We need the cover that closes the underside of a small winch for a model yacht. Take the middle of the face under the metal sleeve as datum, z up. The sleeve is 40.3 x 20 mm, with a rebate of 39.3 x 19.0, 0.7 deep. Four 2 mm screws at (±17.85, ±7.7) come up from below and clamp the whole case; their heads are 3.4 mm across and 1.3 high and must not stand proud. A circuit board, 36.6 x 16.6, hangs with its lower face at z -1.0; its corners are cut away round the screws, beyond x ±15.75 and y ±5.6. Parts and solder reach 1.2 mm below it and must touch nothing; beyond x ±13.7 and y ±4.1, in the four corners, its underside is bare. At the +x end a rubber lead grommet, 7.8 wide, fills the sleeve's wall; its foot, 6 wide, from x 15.6 to 18.5, needs a floor at z -2.5. Stay above z -4. Expect spray and salty air. Yearly need: 15,000.

The cover is a shallow tray that carries screw clamping and keeps direct spray off the board. Its seam has no gasket, so damp can creep in, and the board and its solder joints need varnish. Glass-filled nylon, PA6-GF30, doesn't rust and moulds by straight pull with everything drawn up or down.

It is 3.6 mm deep with a 1.1 mm floor, which puts the floor at z -2.5 for the grommet's foot and leaves 1.5 mm under the board. In each corner a ledge stands 0.25 mm below the board's bare underside, so the board isn't clamped by the case.

Each corner is relieved from below by 1.5 mm, so a 1.3 mm screw head lies 0.2 mm inside the base. Above the head a column 2.8 mm high takes the clamping, with a 2.2 mm clearance hole.

A lip of 39.1 x 18.8 mm, 0.7 high, locates the sleeve with 0.2 mm of play. It is interrupted for 8 mm at the lead end, because the grommet's inner rim lies there.

The part in build123d (millimetres):

```python
"""Bottom cover. Origin: the middle of the face that carries the sleeve."""

from build123d import *

CASE_L, CASE_W, CASE_R = 40.5, 20.2, 1.3
Z_SLEEVE = 3.6
DRAFT = 0.6
SMALL_R = 0.25
INSIDE_R = 0.3
LIP_L, LIP_W, LIP_H, LIP_T = 39.1, 18.8, 0.7, 0.8  # locating lip in each seam
FIT = 0.1  # play where a moulded face locates or runs
SCREW_X, SCREW_Y, SCREW_BOSS_R = 17.85, 7.7, 1.8  # case screws
SCREW_CLEAR = 2.2
RELIEF_X, RELIEF_Y, RELIEF_H = 14.8, 5.2, 1.5  # corner reliefs for the screw heads
BOTTOM_FLOOR = 1.1
PROFILE_R = 0.4
END_PLAY = 0.05
GEAR_EDGE = 0.15
Z_MOTOR = 22.4  # the motor's front face, above the cover's base
MOTOR_L = 19
BOARD_T = 0.8
Z_BOARD, LEDGE_GAP = Z_MOTOR - MOTOR_L - BOARD_T, 0.25  # the motor carries one end of the board, and the grommet's jaws the other
NOTCH_W = 6
GROMMET_RIM = 0.9
ON = (Align.CENTER, Align.CENTER, Align.MIN)


def level(z):
    return Plane.XY.offset(z)


def screw_places():
    return GridLocations(2 * SCREW_X, 2 * SCREW_Y, 2, 2)


def room(length, width, z, corner_r=SCREW_BOSS_R, root_r=PROFILE_R):
    """The inside of a case part at height z, with a boss left round each case screw."""
    with BuildSketch(level(z)) as inside:
        Rectangle(length, width)
        with GridLocations(2 * (SCREW_X + corner_r), 2 * (SCREW_Y + corner_r), 2, 2):
            RectangleRounded(4 * corner_r, 4 * corner_r, corner_r, mode=Mode.SUBTRACT)
        if root_r:
            fillet([v for v in inside.vertices() if max(abs(v.X) - length / 2, abs(v.Y) - width / 2) > -END_PLAY], root_r)
    return inside.sketch


def lip_room(z):
    return room(LIP_L - 2 * LIP_T, LIP_W - 2 * LIP_T, z)


def drafted(sketch, high, end_r=0.0):
    """The sketch extruded up or down by high, narrowing by the draft; end_r rounds its far end."""
    with BuildPart() as prism:
        extrude(sketch, abs(high), dir=(0, 0, high))
        walls = [face for face in prism.faces() if abs(face.normal_at().Z) < 0.5]
        draft(walls, Plane(sketch.face().center(), z_dir=(0, 0, high)), DRAFT)
        if end_r:
            fillet(prism.edges().group_by(Axis.Z)[-1 if high > 0 else 0], end_r)
    return prism.part


base, ledge = -Z_SLEEVE, Z_BOARD - LEDGE_GAP - Z_SLEEVE
relief_l, relief_w = CASE_L - 2 * RELIEF_X, CASE_W - 2 * RELIEF_Y
with BuildPart() as cover:
    with BuildSketch():
        RectangleRounded(CASE_L, CASE_W, CASE_R)
    extrude(amount=base, taper=DRAFT)
    fillet(cover.edges().group_by(Axis.Z)[0], SMALL_R)
    with BuildSketch():
        RectangleRounded(LIP_L, LIP_W, CASE_R)
    extrude(amount=LIP_H)
    chamfer(cover.edges().group_by(Axis.Z)[-1], GEAR_EDGE)
    with BuildSketch(level(base)):  # corner reliefs
        with GridLocations(CASE_L, CASE_W, 2, 2):
            RectangleRounded(relief_l, relief_w, SCREW_BOSS_R)
    extrude(amount=RELIEF_H, taper=DRAFT, mode=Mode.SUBTRACT)
    add(drafted(lip_room(LIP_H), ledge - LIP_H), mode=Mode.SUBTRACT)
    with BuildSketch(level(ledge), mode=Mode.PRIVATE) as well:  # room for the parts under the board
        Rectangle(LIP_L - 2 * LIP_T - FIT, LIP_W - 2 * LIP_T - FIT)
        with GridLocations(CASE_L, CASE_W, 2, 2):
            RectangleRounded(relief_l + 2 * BOTTOM_FLOOR, relief_w + 2 * BOTTOM_FLOOR, SCREW_BOSS_R + BOTTOM_FLOOR, mode=Mode.SUBTRACT)
    add(drafted(well.sketch, base + BOTTOM_FLOOR - ledge, INSIDE_R), mode=Mode.SUBTRACT)
    with Locations((LIP_L / 2, 0, 0)):  # the lip gives way to the grommet
        Box(4 * LIP_T, NOTCH_W + 2 * GROMMET_RIM + 2 * FIT, LIP_H, align=ON, mode=Mode.SUBTRACT)
    with screw_places():
        Hole(SCREW_CLEAR / 2)

result = cover.part
```
